In a freeze dryer's cooling circuit this line throttles liquid R452A on its way to the evaporator, and should pass enough for about 300 W of cooling with the trap near -50 °C; 150 a year are needed. Taking its joint with the evaporator as datum, where it leaves to the left, the joint with the condensing unit lies 82 mm right and 254 mm down in the same upright plane and is entered from the right; both are solder reducers for 1.9 mm tube. Round insulation of 282 mm radius, centred 33 mm left and 257 mm up, surrounds the start, a pump stands 180 mm to the right, and three rubber blocks that damp vibration grip the line 129 mm down, at 158 and 33 mm left and 92 mm right.

The bore and length of a plain tube set the flow, so there is no valve to adjust. Copper tube of 1.9 mm diameter fits the reducers, and its 0.6 mm wall leaves a 0.7 mm bore. With a run of about 0.86 m, we estimate 270 to 355 W; this is to be tested on the first circuit.

The route makes that length in one plane. It goes 213 mm left, which takes it out of the insulation before it turns, then 129 mm down and 360 mm back to the right through all three blocks. From there it drops 125 mm and enters the lower joint from the right. Its right-hand leg stays 33 mm short of the pump.

The four bends have a 20 mm radius, over ten times the diameter, so the small bore stays open. The tube is cut to length and bent on a tube bender, with straight ends for the reducers.

The model, in CadQuery:

```python
"""Capillary. The origin lies 33 mm left of the joint with the evaporator; x points right and z up."""

from math import cos, radians, tan
import cadquery as cq

FOOT_H = 5
PLINTH_H = 40
FLOOR = FOOT_H + PLINTH_H
AXIS_Z = 643
FALL = 1  # the chamber leans back by so many degrees, so that meltwater runs to the drain
BORE_R = 250
WALL = 2
MOUTH_Y = -12
SHELL_R = BORE_R + WALL
UNIT_X = -105
UNIT_Y = 237
UNIT_D = 440
STUB_Y = 162
LIQUID_H = 80
TUBE_D = 9.5
CAPILLARY_D = 1.9
CAPILLARY_WALL = 0.6
CAPILLARY_BEND = 20
CAPILLARY_Z = 250
LINE_X = 180
COILS = 3
COIL_LEG = 33
COIL_GRIP = 0.03  # the coil is wound tight, so that it hugs the shell and draws the solder in
COIL_R = SHELL_R + TUBE_D / 2 - COIL_GRIP
COIL_Y = MOUTH_Y + (UNIT_Y - STUB_Y - MOUTH_Y) / cos(radians(FALL)) + COIL_R * tan(radians(FALL))  # its ends lie over the unit's stubs
COIL_L = 2 * STUB_Y / cos(radians(FALL)) / COILS

CHAMBER = cq.Location((0, MOUTH_Y, AXIS_Z), (-FALL, 0, 0)) * cq.Location((0, -MOUTH_Y, 0))
CAPILLARY = (CHAMBER * cq.Location((0, COIL_Y + COILS * COIL_L, -COIL_R))).toTuple()[0]
STUB_X = UNIT_X + UNIT_D / 2
LIQUID_Z = FLOOR + LIQUID_H - CAPILLARY[2]
SPAN_Z = CAPILLARY_Z - CAPILLARY[2]
d = CAPILLARY_D
wall = CAPILLARY_WALL
bend = CAPILLARY_BEND

path = (
    cq.Workplane("XZ")
    .moveTo(COIL_LEG, 0)
    .lineTo(-LINE_X + bend, 0)
    .tangentArcPoint((-bend, -bend))
    .lineTo(-LINE_X, SPAN_Z + bend)
    .tangentArcPoint((bend, -bend))
    .lineTo(LINE_X - bend, SPAN_Z)
    .tangentArcPoint((bend, -bend))
    .lineTo(LINE_X, LIQUID_Z + bend)
    .tangentArcPoint((-bend, -bend))
    .lineTo(STUB_X, LIQUID_Z)
    .wire()
)

result = (
    cq.Workplane(cq.Plane(origin=(COIL_LEG, 0, 0), xDir=(0, 1, 0), normal=(-1, 0, 0)))
    .circle(d / 2)
    .circle(d / 2 - wall)
    .sweep(path)
)
```
